An equipment tray is screwed between two welded steel side walls whose distance varies from chassis to chassis, with a gap of nominally 2 mm on each side. This part fills that gap in steps of 1 mm. At each place two M5 screws, 85 mm apart on a level line, pass through the wall into the tray's flange. The flange is 126 mm long and reaches from 10 mm below the screws to 22 mm above them; the wall runs on to at least 84 mm above them. The fitter works from above, with the screws already started and the tray in position, and must be able to add or remove a piece without taking a screw out. It is clamped flat and sees no other load, in a dry indoor machine. A robot uses eight on average, so about 4,000 a year.

Without a filler, tightening the screws would pull the wall in by the width of the gap. The piece must therefore be flat and of a known thickness. Stainless 304 sheet, 1 mm thick, needs no coating that would add to it; it is laser-cut and tumbled to take off the burr.

To go in over started screws, it has two slots 5.5 mm wide, 85 mm apart and open at the bottom edge. It is dropped in from above and hangs on the screws by the slots' round ends.

The plate is 110 mm long, inside the flange's 126, and 36 mm high. Its lower edge is level with the flange's, and its upper edge stands 4 mm above the tray. That edge alone gives no grip for taking a piece out: it lies flat against the wall, and neither a finger nor a plier's jaw gets behind it. The plate therefore has a 4 mm hole midway between the slots, centred 22 mm above the screws, which leaves 2 mm of sheet over it. The hole is level with the tray's top, where the tray's bent edge curves away from the plate, so that the point of a bent scriber can enter from above and lift it. Two a side fill the nominal gap; more or fewer suit the span that the welding gives.

The part in OpenSCAD (millimetres):

```openscad
// Tray shim. Is hung over a tray's two screws before they are tightened.

$fn = 96;

CLEAR = 5.5;  // M5, ISO 273 medium
TRAY_FLANGE_Z = 206;
TRAY_SCREW_X = [190, 275];
TRAY_SCREW_Z = 216;
SHIM = [110, 36, 1];
CORNER_R = 3;
LIFT_HOLE_D = 4;
LIFT_HOLE_Z = 238;  // level with the tray's top; a bent scriber lifts the shim by it

long = SHIM[0];
high = SHIM[1];
t = SHIM[2];

module rounded_rectangle(size, r) {
    translate([r, r])
        offset(r = r)
            square([size[0] - 2 * r, size[1] - 2 * r]);
}

// Slot from the screw's centre down, out through the lower edge
module screw_slot() {
    hull() {
        circle(d = CLEAR);
        translate([0, -high])
            circle(d = CLEAR);
    }
}

module profile() {
    difference() {
        translate([-long / 2, TRAY_FLANGE_Z - TRAY_SCREW_Z])
            rounded_rectangle([long, high], CORNER_R);
        for (side = [-1, 1])
            translate([side * (TRAY_SCREW_X[1] - TRAY_SCREW_X[0]) / 2, 0])
                screw_slot();
        translate([0, LIFT_HOLE_Z - TRAY_SCREW_Z])
            circle(d = LIFT_HOLE_D);
    }
}

rotate([90, 0, 0])
    linear_extrude(height = t, center = true)
        profile();
```
